The burner of a kerosene lantern must lift out for a new wick, and sit centred when it goes back. This part receives it in the tank's deck. Heights are from the deck's flat top.

- Deck: a 27 mm hole, with flat metal round it.
- Burner: a shank of 23.7 mm diameter, 6.5 mm long below a flat shoulder. The shoulder carries the burner.
- A wick tube, 17.2 x 3 mm, reaches 7.4 mm below that shoulder. The 15.9 x 2 mm wick hangs on from it into the fuel.
- Drips from the burner must run back into the tank.
- Brim-full fuel stands 9.7 mm below the deck's top, and must not reach this part.
- The joint with the deck must be fuel-tight.
- Number: 50,000 a year.

A plain drawn cup does this in one piece. I use 0.38 mm DC01 steel, tinned so that it can be soft-soldered.

The bore is 24 mm, which gives the shank 0.3 mm of play. The 32 mm flange lies on the deck and covers the rim of its hole by 2.5 mm all round, as a band for solder. The burner's shoulder rests on this flange.

The cup is 7.5 mm deep inside. That leaves 1 mm under the shank, so the shoulder always seats first. The cup's underside is then 7.5 mm below the deck's top, 2.2 mm above brim-full fuel.

A 19 mm hole in the floor passes the wick with 1.5 mm at each edge and lets drips fall through. The 1.5 mm radius at the mouth leads the shank in.

The part in CadQuery (millimetres):

```python
"""Socket. Z = 0 is the flange's upper face, 0.38 mm above the deck's flat top."""

import cadquery as cq

THIN = 0.38
CORNER = 1.5  # radius of both bends, on the upper face
FLANGE_W = 4
SOCKET_D, SOCKET_H, SOCKET_BORE = 24, 7.5, 19

r = SOCKET_D / 2
inner = CORNER - THIN
outer = CORNER + THIN

result = (
    cq.Workplane("XZ")
    # upper face, from the bore outward
    .moveTo(SOCKET_BORE / 2, -SOCKET_H)
    .lineTo(r - CORNER, -SOCKET_H)
    .tangentArcPoint((CORNER, CORNER))
    .lineTo(r, -CORNER)
    .tangentArcPoint((CORNER, CORNER))
    .lineTo(r + FLANGE_W, 0)
    # lower face, back to the bore
    .lineTo(r + FLANGE_W, -THIN)
    .lineTo(r + CORNER, -THIN)
    .tangentArcPoint((-inner, -inner))
    .lineTo(r + THIN, -SOCKET_H + CORNER)
    .tangentArcPoint((-outer, -outer))
    .lineTo(SOCKET_BORE / 2, -SOCKET_H - THIN)
    .close()
    .revolve(360, (0, 0, 0), (0, 1, 0))
)
```
